- Keeps the folding column of a child's stander upright; a carer frees it with one hand.
- Datum: the axis of its 8 mm pivot pin, which spans two column cheeks 30 mm apart. "Rear" is toward the column, whose flat face is 15 mm behind the axis.
- It must catch under a fixed lip on two 6 mm plates, 8.8 to 14.8 mm either side of centre. The lip's front face is level with the axis. Its underside is 45.85 mm below the axis in front and rises 0.076 mm per mm rearward; the recess under it is 11 mm deep.
- A spring 9 mm in diameter and 24 mm long pushes from the column's face, 36 mm above the axis, to keep it closed.
- Worst pull on the lip: 7.1 kN upward on the latch's pivot.
- It may not swing loose while the column is folded.
- 60 a year.

A 7.1 kN pull on a short hook decides the material. The hook reaches 7 mm under the lip, so the load passes 14.5 mm from the middle of the 10 mm neck. At 29 mm wide, the neck sees 7,100 × 14.5 / 483 + 7,100 / 290 = 238 MPa. Mild steel would be at yield and 6061 close to it; 7075-T6 keeps a factor of about two.

The hook's face is square to the line from the pivot, so load cannot push it open. A relief with 4.2 mm corners lets the lip's square edge seat and spares the neck a sharp notch.

The finger end stands 64 mm above the pivot. Squeezed toward the column, it stops after 15 degrees, when the hook has moved 46 × sin 15° = 12 mm, enough to clear its 7 mm. A heel 0.7 mm from the column's face limits the swing the other way.

The profile is milled from plate in two set-ups, and the 10.5 mm spring pocket in a third.

The model, in CadQuery:

```python
"""Latch. Origin: its pivot. The tip meets the column when the hook is free; the heel does while the column is folded."""

import math
import cadquery as cq

SLEEVE = 30
COLUMN_X = 252
LATCH_X, LATCH_Z, LATCH_W, LATCH_H, LATCH_SWING, HOOK_Z = 222, 272, 29, 64, 15, 226
HOOK_L = 7
LATCH_HOLE = 8.1
HOOK_RAKE = HOOK_L / (2 * (LATCH_Z - HOOK_Z))  # square to the line from the latch's pivot, so that load can't open it
LATCH_SPRING_Z, LATCH_SPRING_D, LATCH_SPRING_L = 308, 9, 24


def polygon(points):
    """A polygon sketch; a corner (x, y, r) is rounded."""
    corners = [(p[0], p[1]) for p in points]
    sketch = cq.Sketch().polygon(corners + corners[:1])
    for p in points:
        if len(p) > 2:
            corner = cq.selectors.NearestToPointSelector((p[0], p[1], 0))
            sketch = sketch.vertices(corner).fillet(p[2]).reset()
    return sketch


hook, swing, heel = HOOK_Z - LATCH_Z, math.radians(LATCH_SWING), COLUMN_X - SLEEVE / 2 - LATCH_X - 0.7
tip = (COLUMN_X - SLEEVE / 2 - LATCH_X - LATCH_H * math.sin(swing)) / math.cos(swing)

profile = polygon([
    (-16, hook - 12, 5), (-2, hook - 12, 2), (HOOK_L, hook - 3), (HOOK_L, hook + HOOK_L * HOOK_RAKE),
    (-6, hook - 6 * HOOK_RAKE, 4.2), (-6, hook + 9, 4.2), (0, hook + 9),
    (0, -21, 8), (heel, -13, 1), (heel, -8, 2), (9, 8, 10), (tip, LATCH_H, 1), (tip - 16, LATCH_H, 4), (-16, -8, 40),
]).circle(LATCH_HOLE / 2, mode="s")

spring_bore = (
    cq.Workplane("YZ", origin=(COLUMN_X - SLEEVE / 2 - LATCH_SPRING_L - LATCH_X, 0, LATCH_SPRING_Z - LATCH_Z))
    .circle((LATCH_SPRING_D + 1.5) / 2)
    .extrude(LATCH_SPRING_L)
)

latch = (
    cq.Workplane("XZ", origin=(0, LATCH_W / 2, 0))
    .placeSketch(profile)
    .extrude(LATCH_W)
    .cut(spring_bore)
)

result = latch
```
